- Shuts the bore of a vacuum throttle valve and carries the upper half of its seal groove.
- Heights are from the stem's axis, radii from the bore's.
- Seat: a sphere of 18 mm radius about the origin, touched 20° above the stem's plane. The disc turns 90° inside it.
- Seal: O-ring 29 × 2.5, cord 2.47 mm as fitted. It slides, so squeeze it about 15%.
- Below: a retainer plate, top at 3.5 mm, 1 mm thick, with a 10 mm centre hole. Its lip holds the ring from below; the rounded tip is at height 5.0 mm, radius 16.8 mm.
- Four M3 screws, vented so that the blind holes trap no gas, come up from below at 9 mm radius, 90° apart. Two from the stem end at height 6.5 mm, two from the retainer at 6.0 mm.
- Load: 95 N, pulling the disc off the stem.
- 1e-6 mbar, 100 °C, oxygen. Keep it thin: it blocks the open bore.
- 400 a year.

Groove and rim are both round, so I turn the disc from 316L, then drill and tap it and electropolish it.

The groove's floor is a cone parallel to the seat, 2.1 mm from it. That squeezes the 2.47 mm cord by 0.37 mm, or 15%. The upper lip starts at height 7 mm. With the retainer's lip it leaves a mouth of about 2.2 mm, narrower than the cord. Lip edges have a 0.2 mm radius so that they don't cut the ring.

The rim is a cone within a sphere of 17.75 mm radius, so it clears the seat by at least 0.25 mm at every angle.

A 9.97 mm boss centres the retainer. It is 0.8 mm high against a 1 mm plate, so the screws clamp the plate and not the boss.

The top is at 9.6 mm. The tap drill's full diameter ends at 8.3 mm and its 118° point 0.75 mm higher, which leaves 0.55 mm of metal unbroken. Over a 2.5 mm hole that is ample for 1 bar. The stem's screws engage 3 mm and carry 48 N each.

The model, in CadQuery:

```python
"""Disc."""

from math import cos, radians, sqrt, tan
import cadquery as cq

PITCH = {2: 0.4, 2.5: 0.45, 3: 0.5, 4: 0.7, 5: 0.8}
SLIP = 0.03
SEAT_R = 18
SEAT_ANGLE = 20
DISC_TOP = 9.6
RING_ROOM = 2.1
RIM_R = 17.75
GROOVE_TOP = 7
LIP_R = 0.2
DISC_Z = 3.5
DISC_BOSS_D = 10
DISC_BOSS_Z = 2.7
DISC_SCREWS = (-9, 9)
DISC_TAP = 3.8
DISC_HOLES = [place for at in DISC_SCREWS for place in ((at, 0), (0, at))]


def on_rim(z):
    return sqrt(RIM_R ** 2 - z ** 2), z


def on_root(z):
    """The groove's floor is a cone, parallel to the seat."""
    return (SEAT_R - RING_ROOM) / cos(radians(SEAT_ANGLE)) - z * tan(radians(SEAT_ANGLE)), z


BOSS_R = (DISC_BOSS_D - SLIP) / 2
DISC = [(BOSS_R, DISC_BOSS_Z), (BOSS_R, DISC_Z), on_root(DISC_Z), on_root(GROOVE_TOP), on_rim(GROOVE_TOP), on_rim(DISC_TOP)]


def is_lip(edge):
    """The groove's three round edges, outside the boss and below the top."""
    return edge.geomType() == "CIRCLE" and edge.radius() > DISC_BOSS_D / 2 and edge.Center().z < GROOVE_TOP + LIP_R


def core_depth(m, depth):
    return depth + 2 * PITCH[m]


def tapped(body, plane, places, m, depth):
    return (
        body.copyWorkplane(plane)
        .pushPoints(places).circle(m / 2).cutBlind(depth)
        .copyWorkplane(plane)
        .pushPoints(places).circle((m - PITCH[m]) / 2).cutBlind(core_depth(m, depth))
    )


disc = (
    cq.Workplane("XZ")
    .polyline([(0, DISC_BOSS_Z), *DISC, (0, DISC_TOP)])
    .close()
    .revolve(360, (0, 0, 0), (0, 1, 0))
    .edges()
    .filter(is_lip)
    .fillet(LIP_R)
)
disc = tapped(disc, cq.Workplane("XY", origin=(0, 0, DISC_Z)), DISC_HOLES, 3, DISC_TAP)

result = disc
```
